- Sits under the head of the screw that ties an outer post of a robot's gripper to its top plate. It spreads the screw's force and lets a long screw be used, which stays tight under shaking.
- Datum: the post's axis, on the upper face of the aluminium top plate, which is 20 mm thick.
- An M12 socket screw, 90 mm long with an 18 mm head, passes through into the post. It needs at least 15 mm of thread there.
- Screw tension: 25 kN.
- The plate's nearest edge is 43 mm from the axis.
- The arm carries this weight all day, so keep it light.
- Fibre fly and spray, with yarn about. Two on each gripper: 800 a year.

The screw's length fixes the height: with a cap of 52 mm, 90 − 52 − 20 = 18 mm of thread remain. The clamped length is then 72 mm against 20 mm for the plate alone. Some 50 mm of the long screw is plain shank, thicker than its thread, so it stretches about three times as far for the same tension, and a little settling costs it less.

I turn the cap from 6061-T6, a third of steel's weight. The weak spot is under the screw head. A 2 mm chamfer opens the bore to 17.5 mm there, so the 18 mm head has hardly any rim and would sink in. So a hardened 24 mm washer, 3 mm thick, which isn't drawn yet, goes under the head. It presses on the cap with about 120 MPa, less than half of what 6061-T6 bears before it yields, and still leaves 15 mm of thread.

The cap is a plain 40 mm across over its whole height and stays 23 mm inside the plate's edge. It weighs 0.15 kg and presses on the plate with 32 MPa, which aluminium bears easily. An 84 mm foot, with the cap stepped in to 76 and 68 mm above it, would press with only 5 MPa. But each cap would then weigh 0.62 kg, which is too much metal for a part that should be light. Chamfers of 2 mm leave nothing sharp for yarn. It is bored 13.5 mm right through and anodised.

The part in build123d (millimetres):

```python
"""Post cap."""

import math
from collections import namedtuple
from build123d import *

CENTRE = (0, 0)
LEAD_IN = 0.5
CLEAR = {3: 3.4, 4: 4.5, 5: 5.5, 6: 6.6, 8: 9, 10: 11, 12: 13.5, 16: 17.5, 20: 22, 24: 26}
AXES = {"X": ((0, 1, 0), (0, 0, 1), (1, 0, 0)), "Y": ((1, 0, 0), (0, 0, 1), (0, 1, 0)), "Z": ((1, 0, 0), (0, 1, 0), (0, 0, 1))}
Feature = namedtuple("Feature", "kind name side sizes")
FEATURES = []  # the machined features of the pieces built so far, for their programs


def note(kind, name, side, **sizes):
    FEATURES.append(Feature(kind, name, side, sizes))


def sign(side):
    return -1 if side[0] == "-" else 1


def way(side):
    return Vector(AXES[side[-1]][2]) * sign(side) if isinstance(side, str) else Vector(side).normalized()


def spot(side, at, level):
    """The point at (u, v) across an axis and at a level along it: (y, z) across X, (x, z) across Y, (x, y) across Z."""
    u, v, w = map(Vector, AXES[side[-1]])
    return u * at[0] + v * at[1] + w * level


def facing(side, at=CENTRE, level=0, turn=0):
    """A place whose z points to that side."""
    return Plane(spot(side, at, level), x_dir=spot(side, polar(1, turn), 0), z_dir=way(side)).location


def polar(radius, angle, about=CENTRE):
    return (about[0] + radius * math.cos(math.radians(angle)), about[1] + radius * math.sin(math.radians(angle)))


def rounded(corners):
    """For each corner (u, v) or (u, v, radius): where its arc starts, its middle, and where it ends."""
    points, arcs = [Vector(c[0], c[1]) for c in corners], []
    for k, corner in enumerate(corners):
        here, radius = points[k], corner[2] if len(corner) > 2 else 0
        back, on = (points[k - 1] - here).normalized(), (points[(k + 1) % len(points)] - here).normalized()
        half = math.radians(back.get_angle(on)) / 2
        reach = radius / math.tan(half)
        middle = here + (back + on).normalized() * (radius / math.sin(half) - radius) if radius else here
        arcs.append([(p.X, p.Y) for p in (here + back * reach, middle, here + on * reach)])
    return arcs


def sketch(corners, side="Z", level=0):
    """A face across an axis, through corners that may be rounded."""
    arcs, edges = [[spot(side, p, level) for p in arc] for arc in rounded(corners)], []
    for before, (start, middle, end) in zip(arcs[-1:] + arcs, arcs):
        if (start - before[2]).length > 1e-4:
            edges.append(Edge.make_line(before[2], start))
        if (end - start).length > 1e-4:
            edges.append(Edge.make_three_point_arc(start, middle, end))
    return Face(Wire(edges))


def spun(corners, side="Z", at=CENTRE, mode=Mode.ADD):
    """Revolves (radius, level) corners about an axis."""
    revolve(sketch(corners, "Y").moved(facing(side[-1], at)), Axis(spot(side, at, 0), way(side[-1])), mode=mode)


def steps(start, *lengths):
    """A stepped contour as (diameter, level) points, from its start and each step's (diameter, end)."""
    levels = [start, *(end for _, end in lengths)]
    return [(d, z) for (d, end), begin in zip(lengths, levels) for z in (begin, end)]


def turned(outside, inside=None, edge=LEAD_IN):
    """A turned body along z, with a lead-in on every square outer corner. inside: a bore's diameter, or its contour."""
    if not isinstance(inside, list):
        inside = steps(outside[0][1], (inside or 0, outside[-1][1]))
    loop, contours = [Vector(d / 2, z) for d, z in outside + inside[::-1]], ([], [])
    for k, here in enumerate(loop):
        back, on = loop[k - 1] - here, loop[(k + 1) % len(loop)] - here
        square = here.X > 0 and on.normalized().cross(back.normalized()).Z > 0.99 and min(back.length, on.length) > 1.9 * edge > 0
        corners = [here + back.normalized() * edge, here + on.normalized() * edge] if square else [here]
        contours[k >= len(outside)].extend((p.X, p.Y) for p in corners)
    note("turned", "contour", "Z", outside=contours[0], inside=contours[1][::-1])
    spun(contours[0] + contours[1])


with BuildPart() as cap:
    turned(steps(0, (40, 52)), CLEAR[12], 2)  # a hardened washer, 24 x 3, goes on top, under the screw's head

result = cap.part
```
